- Runs in a 40 mm bore of hard-anodised aluminium and drives a clamp's toggle; 750 needed a year.
- Datum: the piston's upper face. The rod stands on it, 10 across, with an M8 stud 10 long.
- At the top of the 21 stroke this face stops hard on a ring-shaped boss, 22 outside and 10.5 inside.
- At the bottom, the lower face lands on a rubber washer, 39 outside and 30 inside.
- Seal: O-ring 35.5 x 2.5. Guide: PTFE tape 4 wide and 1.5 thick.
- Air at 6 bar on either side; one stroke takes 1 s.
- Piston and rod, already locked together, go up through the rod's seal and are screwed into the toggle above. Only the piston's lower face can then be reached.
- Height at most 20.

Six bar on a 40 bore pushes with 754 N. On the boss's 294 mm² that is 2.6 MPa, so plain 6061-T6 will do, turned from bar.

The body is 39.6 across. That leaves 0.2 all round, and the PTFE band touches the bore instead of the metal. The band lies near the top in a groove of 37 root diameter. The O-ring sits at mid-height on 35.8, which leaves a gap of 2.1 for a 2.5 cord, a squeeze of 16%. Both rims have 0.5 chamfers.

The M8 thread is blind, 11.5 deep with its drill hole to 14. In a height of 18 that leaves 4 of solid metal below, so no air can leak along the thread. Tightening has to happen from underneath, so the lower face has two 4 mm holes, 12 from the axis and 3 deep, for a pin spanner.

The model, in FreeCAD:

```python
"""Piston 40."""

import FreeCAD as App
import Part
from FreeCAD import Vector

Z = Vector(0, 0, 1)
PITCH = {3: 0.5, 4: 0.7, 5: 0.8, 6: 1, 8: 1.25, 10: 1.5}
LEAD = 0.5  # lead-in chamfer
bore = 40
piston_h = 18
groove_d = 35.8
groove_w = 3.3
band_w = 4
thread = 8
stud = 10
piston_thread = stud + 1.5
PISTON_PLAY = 0.4
BAND_T = 1.5
BAND_TOP = 1.5
spanner = (4, 12)  # two holes for a pin spanner under the piston: diameter, and distance from the axis
SPANNER_DEPTH = 3


def holes(points, way, d, depth):
    """Round holes from these points along way."""
    return [Part.makeCylinder(d / 2, depth, Vector(*p), way) for p in points]


def tapped(points, way, d, depth):
    """Blind threads, drilled two pitches deeper."""
    drill = round(d - PITCH[d] + 0.01, 1)
    return holes(points, way, d, depth) + holes(points, way, drill, depth + 2 * PITCH[d])


def turned(corners):
    """A body of revolution about z from its half section (radius, z)."""
    points = [Vector(x, 0, z) for x, z in corners]
    profile = Part.Face(Part.makePolygon(points + points[:1]))
    return profile.revolve(Vector(0, 0, 0), Z, 360)


r = (bore - PISTON_PLAY) / 2
grooves = [(groove_d / 2, -(piston_h + groove_w) / 2, groove_w), (bore / 2 - BAND_T, -BAND_TOP - band_w, band_w)]
skirt = [corner for root, z, w in grooves for corner in ((r, z), (root, z), (root, z + w), (r, z + w))]
part = turned([(0, -piston_h), (r - LEAD, -piston_h), (r, LEAD - piston_h), *skirt, (r, -LEAD), (r - LEAD, 0), (0, 0)])
for hole in tapped([(0, 0, 0)], -Z, thread, piston_thread):
    part = part.cut(hole)
for hole in holes([(side * spanner[1], 0, -piston_h) for side in (-1, 1)], Z, spanner[0], SPANNER_DEPTH):
    part = part.cut(hole)

result = part.removeSplitter()
Part.show(result)
```
